- Side plate of a drone's leg hinge. Two of them hold one of a leg's two struts between them.
- Datum: pivot axis; x outboard, y up.
- Beam: 14 mm thick, between the two plates. It is located by two 6 mm dowels at (-25, 15) and (-56.5, 15).
- Pivot: an 8 mm ground shoulder at (0, 0).
- Locking pin, 8 mm, pulled by hand: at (8, 11) with the leg down, at (-8.5, 10.6) with it folded.
- The leg swings 74.5° between the plates.
- Hard landing: 684 N upward on the leg's foot, 140 mm outboard of the pivot, shared by both plates. Pivot and pin then load each plate with 3.5 kN.
- Outdoor use, grit and wet.
- 1,600 a year.

Everything here is a hole that must sit right, in a flat plate. I cut the outline by laser from 3 mm 7075-T6 and make all the holes in one jig. Those for pivot and dowels are reamed, since any play there shows at the foot many times over.

Pivot and pin press with 3.5 kN on 8 × 3 mm, or 146 MPa. The weakest section runs through the dowel hole nearer the pivot, 165 mm inboard of the foot. There 342 N a plate makes 56 N m on about 158 mm³, or 360 MPa. 7075-T6 yields near 500 MPa, so 3 mm is enough.

The pin's holes are 8.1 mm, so that it slides by hand. The outline keeps 5 mm of metal round the pivot and about 7 mm round the outer pin hole. From there it runs back as one arm over both dowels, with 3 mm radii at its corners.

The model, in build123d:

```python
"""Hinge cheek."""

import math
from build123d import *

def sin(degrees):
    return math.sin(math.radians(degrees))


def cos(degrees):
    return math.cos(math.radians(degrees))


def polar(radius, degrees):
    return radius * cos(degrees), radius * sin(degrees)


def turned(point, degrees):
    x, y = point
    return x * cos(degrees) - y * sin(degrees), x * sin(degrees) + y * cos(degrees)


SPLAY = 15.5
PIVOT_D = 8
LOCK = (8, 11)
LOCK_HOLE_D = 8.1
BEAM_HEEL_X = -64
CHEEK_T, CHEEK_R, CHEEK_FOOT, CHEEK_BOLTS = 3, 11, 1.5, [(-25, 15), (-56.5, 15)]
DOWEL_D = 6
FOLD = 90 - SPLAY
UP_LOCK = turned(LOCK, FOLD)  # the pin's hole for a folded leg
TONGUE_R = 9
HEEL_X = -20


def lobes(small, large):
    """Two circles (x, y, radius) and what lies between their tangents."""
    (x0, y0, r0), (x1, y1, r1) = small, large
    along, lean = math.degrees(math.atan2(y1 - y0, x1 - x0)), math.degrees(math.acos((r0 - r1) / math.dist((x0, y0), (x1, y1))))
    with BuildSketch() as both:
        for x, y, r in (small, large):
            with Locations((x, y)):
                Circle(r)
        Polygon(*[Vector(x, y) + Vector(polar(r, along + side * lean)) for (x, y, r), side in ((small, -1), (large, -1), (large, 1), (small, 1))], align=None)
    return both.sketch


head, top = lobes((0, 0, TONGUE_R), (*LOCK, CHEEK_R)), LOCK[1] + CHEEK_R
with BuildPart() as cheek:
    with BuildSketch() as side:
        add(head)
        Polygon((LOCK[0], top), (BEAM_HEEL_X, top), (BEAM_HEEL_X - 2, 9), (BEAM_HEEL_X + 7, -2), (BEAM_HEEL_X + 14, CHEEK_FOOT), (HEEL_X, CHEEK_FOOT), polar(TONGUE_R, 240), align=None)
        fillet(side.vertices().filter_by_position(Axis.X, 2 * BEAM_HEEL_X, HEEL_X + 1), 3)
        for spots, d in ((CHEEK_BOLTS, DOWEL_D), ([(0, 0)], PIVOT_D), ([LOCK, UP_LOCK], LOCK_HOLE_D)):
            with Locations(*spots):
                Circle(d / 2, mode=Mode.SUBTRACT)
    extrude(amount=CHEEK_T)

result = cheek.part
```
